Users read the set dose from a marker that slides up and down the front of the dispenser's sleeve. A knob clamps it to the sleeve.

Radii are from the sleeve's axis. The sleeve's round surface is at 17.5 mm. A track 8.3 mm wide is sunk into it, floor at 16.8 mm, with a 4.6 mm slot through the middle. Behind, a stop block's neck fills the slot out to 15.3 mm, and its M4 stud comes forward through this piece. The knob's face, 11.5 mm across, bears at 19.3 mm. The scale's marks begin 9.3 mm to the left of the slot's centre.

The knob presses with up to 56 N when the pump is pulled hard against its stop. Tightening it takes about 100 N mm, and the marker must not turn with it. Once loosened it slides 57 mm. Ethanol wipes. 3,000 a year.

Three things are asked of one small piece: point at the scale, pass on the knob's force and refuse to turn. It is moulded in polypropylene, which stands ethanol, in a simple two-half mould parted under the plate.

The plate is 12.5 mm across, a little more than the knob, and runs to a point 9.5 mm left of centre, where the marks begin.

Under it a pad 8 mm wide stands on the track's floor. Beside the slot it has about 34 mm² of contact, so 56 N presses at 1.6 MPa. The pad is 0.8 mm high, which keeps the plate 0.6 mm off the sleeve's round surface.

Two lugs, 4.4 mm wide, enter the slot above and below the stud. Set 8 mm apart between centres, they stop the pointer turning with the knob. They are 1.2 mm deep and end 0.3 mm short of the block's neck, so the clamping force stays on the pad.

The part in FreeCAD (millimetres):

```python
"""Pointer. z = 0 lies on the track; two lugs run in the slot."""

import FreeCAD as App
import Part
from FreeCAD import Vector

SLEEVE_D = 35
SLOT_W = 4.6
TRACK_W = 8.3
TRACK_Y = 16.8
STUD_M = 4
POINTER_D = 12.5
POINTER_L = 9.5
POINTER_Y = 19.3
POINTER_UNDER = SLEEVE_D / 2 - TRACK_Y + 0.1

r = POINTER_D / 2
x = r * r / POINTER_L
y = (r * r - x * x) ** 0.5
height = POINTER_Y - TRACK_Y

tip = Vector(-POINTER_L - 0.2, 0, POINTER_UNDER)
low = Vector(-x, -y, POINTER_UNDER)
high = Vector(-x, y, POINTER_UNDER)
outline = Part.Wire([
    Part.Arc(low, Vector(r, 0, POINTER_UNDER), high).toShape(),
    Part.LineSegment(high, tip).toShape(),
    Part.LineSegment(tip, low).toShape(),
])
head = Part.Face(outline).extrude(Vector(0, 0, height - POINTER_UNDER))
tip_edge = min(head.Edges, key=lambda e: e.CenterOfMass.x)
head = head.makeFillet(0.4, [tip_edge])

width = TRACK_W - 0.3
foot = Part.makeCylinder(r - 0.3, POINTER_UNDER).common(
    Part.makeBox(width, POINTER_D, POINTER_UNDER, Vector(-width / 2, -r, 0))
)

lug_w = SLOT_W - 0.2
lugs = [
    Part.makeBox(lug_w, 2.4, 1.2, Vector(-lug_w / 2, lug_y - 1.2, -1.2))
    for lug_y in (-4, 4)
]

p = head.multiFuse([foot] + lugs)
p = p.cut(Part.makeCylinder((STUD_M + 0.2) / 2, height))

result = p.removeSplitter()
Part.show(result)
```
